Please design the suction cup for a palletising gripper, 5,500 a year. It faces down and works at −60 kPa.

It sits on a metal nipple. From a hexagon 19 mm across flats rises a neck of 15 mm diameter and 5 mm length. Then comes a bead of 17.4 mm, 4.5 mm high, that narrows to 14 mm at its end. Air passes through the middle. An operator must be able to change the cup by hand.

The worst load is 18 N of pull together with a tilting moment of 0.27 N m at the lip. The cup must follow tops that are uneven by 10 mm and slope by 10°, and draw the goods up against itself. Goods are at −20 to 80 °C, film or carton.

Neighbouring cups stand at 42 mm pitch. The free height above the hexagon may be up to 55 mm.

Silicone stays soft over the whole temperature range and stretches enough to come off a moulding core. The core's 34 mm bulge has to pass an 18 mm throat.

The lip is 40 mm across, which leaves 2 mm to the next cup. I count on 39 N at −60 kPa. Pull and tilt together need 18 + 0.27 / 0.020 = 32 N, a factor of 1.2. The lip thins to a 0.6 mm rim to seal on rough board.

One fold between two narrow waists gives the stroke and the tilt, designed for 13 mm and 12°. The fold's flanks are 1.7 to 2 mm thick. The base has 4 mm walls, so it stands the vacuum while the folds close.

The 4 mm floor has a 14.5 mm hole, slightly tight on the neck, with a 17 mm mouth to start it over the bead. A thick hub round the bead backs the floor as it is pushed on. Total height is 43 mm.

The part in FreeCAD (millimetres):

```python
"""Cup, drawn lip up; z counts from its base, which sits on the hexagon."""

import math
import FreeCAD as App
import Part
from FreeCAD import Vector

CUP_H, LIP_D, FOLD_D, BASE_D, THROAT_D = 43, 40, 40.4, 36, 18  # FOLD_D: before its ridge is rounded
BASE_H, LOWER_WAIST_Z, FOLD_Z, UPPER_WAIST_Z = 16, 21, 29.5, 37
WAIST_D = 20  # before it is rounded
LIP_T, LIP_DEEP, THROAT_H = 0.6, 4, 3.5  # the throats' height leaves the folds room for 13 mm of stroke
BASE_R, FOLD_R, WAIST_R, EDGE_R = 2.2, 1.3, 1, 0.25
FOLD_INSIDE_D, BASE_WALL, BASE_FLOOR = 34.6, 4, 4  # the base is stiff enough to stand the vacuum
CUP_HOLE_D, CUP_MOUTH_D, CUP_MOUTH_L = 14.5, 17, 2
HUB_D, HUB_H, HUB_ROOT_Z = 18, 8, 10  # backs the floor as it goes over the bead


def outline(points):
    """A closed face in the XZ plane through (x, z), or (x, z, radius) where the corner is rounded."""
    corners = [Vector(p[0], 0, p[1]) for p in points]
    bends = []  # the start, middle and end of each corner
    for i, p in enumerate(points):
        corner = corners[i]
        if len(p) == 2:
            bends.append((corner, corner, corner))
            continue
        radius = p[2]
        back = (corners[i - 1] - corner).normalize()
        ahead = (corners[(i + 1) % len(corners)] - corner).normalize()
        half = back.getAngle(ahead) / 2
        start = corner + back * (radius / math.tan(half))
        middle = corner + (back + ahead).normalize() * (radius / math.sin(half) - radius)
        end = corner + ahead * (radius / math.tan(half))
        bends.append((start, middle, end))
    edges = []
    for i, (start, middle, end) in enumerate(bends):
        edges.append(Part.LineSegment(bends[i - 1][2], start).toShape())
        if len(points[i]) == 3:
            edges.append(Part.Arc(start, middle, end).toShape())
    return Part.Face(Part.Wire(edges))


CUP_OUTSIDE = [(CUP_MOUTH_D, 0), (BASE_D, 0, BASE_R), (BASE_D, BASE_H, BASE_R), (WAIST_D, LOWER_WAIST_Z, WAIST_R),
               (FOLD_D, FOLD_Z, FOLD_R), (WAIST_D, UPPER_WAIST_Z, WAIST_R), (LIP_D, CUP_H - LIP_T)]
CUP_INSIDE = [(CUP_HOLE_D, CUP_MOUTH_L), (CUP_HOLE_D, BASE_FLOOR), (HUB_D, BASE_FLOOR, WAIST_R / 2), (HUB_D, HUB_H, WAIST_R),
              (BASE_D - 2 * BASE_WALL, HUB_ROOT_Z, BASE_R), (BASE_D - 2 * BASE_WALL, BASE_H - 0.5, BASE_R),
              (THROAT_D, LOWER_WAIST_Z - THROAT_H / 2, WAIST_R), (THROAT_D, LOWER_WAIST_Z + THROAT_H / 2, WAIST_R), (FOLD_INSIDE_D, FOLD_Z, WAIST_R / 2),
              (THROAT_D, CUP_H - LIP_DEEP - THROAT_H, WAIST_R), (THROAT_D, CUP_H - LIP_DEEP, WAIST_R), (LIP_D - 2 * LIP_T, CUP_H), (LIP_D, CUP_H, EDGE_R)]
points = CUP_OUTSIDE + CUP_INSIDE[::-1]

section = outline([(p[0] / 2, *p[1:]) for p in points])

result = section.revolve(Vector(0, 0, 0), Vector(0, 0, 1), 360)
Part.show(result)
```
